The back of each C13 outlet in our power strip is open, with live contact tails in it. Close it, keep the tails apart and stop them from being pushed out.

Datum: outlet centre at the back of its nose, x along the strip, depth rearward. The tails end 19.2 deep. They stand at y 1.9 (x 2 to 7.7), and at 5.1 and -8.9 (x -2 to -7.7), each 0.6 thick. Bars run lengthwise at y 1.2, 5.8 and -8.2. A wall stands across them at x 9.15 to 10.65, out to y ±10.5 and 16 deep.

Two lugs have outer faces at y ±14.8 and reach 5.7 deep. Each has a window 9.9 mm wide, from 0.2 to 3.4 deep. Screw ports at y ±17.1 reach 3.4 deep. Further back there is room to y ±20.3, and the lined rear wall is 21.5 deep.

Outlets repeat every 35 mm. A plug may push the tails with 100 N in all. 64,000 a year, fitted by hand without tools.

Live tails stand on this part, so it is moulded in PBT-GF30 V0. It snaps on, which suits hand fitting.

The floor is 2 mm thick and lies 19.2 deep, where the tails end. That leaves 0.3 mm to the rear wall: under a hard push the floor comes to rest on the wall and need not carry 100 N by itself.

Two barriers, 1.4 mm thick at y ±3.5, stand between the tails and run beside the bars. At 16 mm long they stop short of the cross wall.

A hook on each side has a barb that enters the lug's window. It is 9.5 mm wide and about 1.2 thick, and bends 0.55 mm over 15.9 mm to pass the lug: a strain of 1.5 x 1.2 x 0.55 / 15.9² = 0.4 %. Openings in the floor under the barbs let the mould form them without slides.

The cover is 34.2 mm long, so neighbours stay 0.8 mm apart and a gate mark on the end does no harm.

The model, in CadQuery:

```python
"""C13 cover. z = 0 is the inner face of its floor, 19.2 behind the brief's datum; z points rearward."""

from math import radians, tan
import cadquery as cq

PITCH = 35
SIDE, WALL = 45, 1.5
LINER_T = 0.5
PLAY, DRAFT, SKIN = 0.2, 0.5, 1.5
BACK = 21.5  # from the strip's face to the back of the noses, the brief's datum
LUG_Y = 14.1
WINDOW_H = 3.2
COVER_W, COVER_T, COVER_PLAY, HOOK_W, HOOK_GAP, BARB = 37, 2, 0.3, 9.5, 1.2, 0.75
COVER_GAP = 0.8  # between neighbours, for the vestige of the gate on a cover's end
COVER_H = SIDE - WALL - LINER_T - COVER_PLAY - COVER_T - BACK  # the rear wall backs the covers
BARRIER_Y, BARRIER_L, BARRIER_T = 3.5, 16, 1.4
COVER_Y, CATCH = LUG_Y + SKIN, COVER_H - WINDOW_H - PLAY / 2  # middle of its walls, whose draft gives the play; from its floor to the barbs
HOOK_Y = COVER_Y - SKIN / 2 + 0.15  # inner face of a hook at its barb


def drafted(x, y, z, width, depth, height, taper):
    """A block on a rectangle at x, y, z that narrows by the taper along its height."""
    inset = 2 * abs(height) * tan(radians(taper))
    return (
        cq.Workplane("XY", origin=(x, y, z))
        .rect(width, depth)
        .workplane(offset=height)
        .rect(width - inset, depth - inset)
        .loft(ruled=True)
    )


def hook_core(side):
    """The steel that reaches through a cover's floor to the barbs."""
    return drafted(0, side * (HOOK_Y - SKIN), -CATCH, HOOK_W + 2 * PLAY, 2 * SKIN, COVER_H + COVER_T, -DRAFT)


length = PITCH - COVER_GAP
gap_end = HOOK_W / 2 + HOOK_GAP
wall_l = length / 2 - gap_end
wall_x = gap_end + wall_l / 2

cover = cq.Workplane("XY").box(length, COVER_W, COVER_T, centered=(True, True, False))
for side in (-1, 1):
    for x, width in ((-wall_x, wall_l), (0, HOOK_W), (wall_x, wall_l)):
        cover = cover.union(drafted(x, side * COVER_Y, 0, width, SKIN, -COVER_H, DRAFT))
    # barriers between the tails
    cover = cover.union(drafted(0, side * BARRIER_Y, 0, BARRIER_L, BARRIER_T, -COVER_H, DRAFT))

# barbs, with a lead-in of 25 degrees
barb = (
    cq.Workplane("YZ", origin=(0, HOOK_Y, -CATCH))
    .polyline([(PLAY, 0), (-BARB, 0), (-BARB, -0.5), (PLAY, -0.5 - (BARB + PLAY) / tan(radians(25)))])
    .close()
    .extrude(HOOK_W / 2 - PLAY, both=True)
)
cover = cover.union(barb).union(barb.mirror("XZ"))

for side in (-1, 1):
    cover = cover.cut(hook_core(side))

result = cover
```
